- It stands behind a grapple's turning head, shrouds the rear end of the suspension pin and carries four hose couplings.
- Datum: its foot, on the centre line.
- It is welded onto a flat guard plate with a rounded rear edge, about 340 mm wide where the ear stands.
- Pin axis: 288.5 mm up. A shroud boss is welded in there, with a 110 mm spigot and a 148 mm collar. The pin doesn't touch it.
- Two G 3/4 bulkhead couplings, 243 mm each side, 101.7 mm up.
- Two G 1/2 bulkhead couplings, 155 mm each side, 173.7 mm up.
- Load: hoses that tug with up to 2 kN together, and knocks from scrap.
- Outdoors, wet and gritty. 40 a year.

Everything this piece holds lies in one plane, so a single flat plate does it: S355, 9.5 mm, laser cut with all its holes and painted after welding.

If the full 2 kN pulls at the upper couplings, 174 mm above the foot, the foot bends with 348 N m. Over 340 mm of 9.5 mm plate that is about 68 MPa, so no ribs are needed.

The foot is as wide as the guard plate allows. Above it the outline spreads to 562 mm, because the outer couplings sit 243 mm from the middle; that leaves 24 mm of plate beside their holes. Towards the top it narrows to a rounded crown, which ends 2 mm above the 148 mm collar. The coupling holes are 1 mm over the thread, and the boss's hole is 0.2 mm over its spigot, so the boss locates itself for welding.

The model, in FreeCAD:

```python
"""Rear ear. Shrouds the rear end of the suspension pin and carries the four hose couplings.

Drawn lying flat: x runs across, y up the ear. The origin is on the centre line, 132.45 below the foot.
"""

import math

import FreeCAD as App
import Part
from FreeCAD import Vector

FIT_UP = 0.1  # root gap between cut edges that are welded
T6 = 6.35
T10 = 9.53
T38 = 38.1

# outside diameters of the threads
G12 = 20.955
G34 = 26.441


def both_sides(edge, axis=1):
    """An edge and its mirror image, as one outline; axis is the coordinate that changes sign."""
    return [*edge, *(tuple(-v if k == axis else v for k, v in enumerate(p)) for p in reversed(edge) if p[axis])]


SEAT = 2
RING_H = 82
RING_STEP = 10
HEAD_Z = RING_H + RING_STEP - 2 * SEAT
HEAD_TOP = HEAD_Z + T38
MOTOR_PORT = (44, 82, 180)
HANGER_Z = 421
POST_PORT = 108
EAR_T = T10
EAR_EDGE = [(170, HEAD_TOP + T6), (281, 182, 10), (281, 258, 20), (218, 388, 30), (0, 524, 150)]
GRIP_COUPLINGS = [(x, HEAD_TOP + POST_PORT) for x in (-243, 243)]
TURN_COUPLINGS = [(x, HEAD_TOP + MOTOR_PORT[2]) for x in (-155, 155)]
HANGER_SPIGOT = 110


def outline(corners):
    """A face from its corners (x, y), or (x, y, radius) where one is rounded."""
    points = [Vector(c[0], c[1], 0) for c in corners]
    ends = []
    for k, (p, c) in enumerate(zip(points, corners)):
        if len(c) < 3:
            ends.append((p, None, p))
            continue
        r = c[2]
        back = (points[k - 1] - p).normalize()
        on = (points[(k + 1) % len(points)] - p).normalize()
        half = back.getAngle(on) / 2
        reach = r / math.tan(half)
        middle = p + (back + on).normalize() * (r / math.sin(half) - r)
        ends.append((p + back * reach, middle, p + on * reach))
    edges = []
    for (start, middle, end), following in zip(ends, [*ends[1:], ends[0]]):
        if middle:
            edges.append(Part.Arc(start, middle, end).toShape())
        edges.append(Part.LineSegment(end, following[0]).toShape())
    return Part.Face(Part.Wire(edges))


plate = outline(both_sides(EAR_EDGE, 0)).extrude(Vector(0, 0, EAR_T))

openings = [(0, HANGER_Z, HANGER_SPIGOT / 2 + FIT_UP)]
for places, thread in ((GRIP_COUPLINGS, G34), (TURN_COUPLINGS, G12)):
    openings += [(x, y, thread / 2 + 0.5) for x, y in places]
for x, y, r in openings:
    plate = plate.cut(Part.makeCylinder(r, EAR_T + 2, Vector(x, y, -1)))

result = plate
Part.show(result)
```
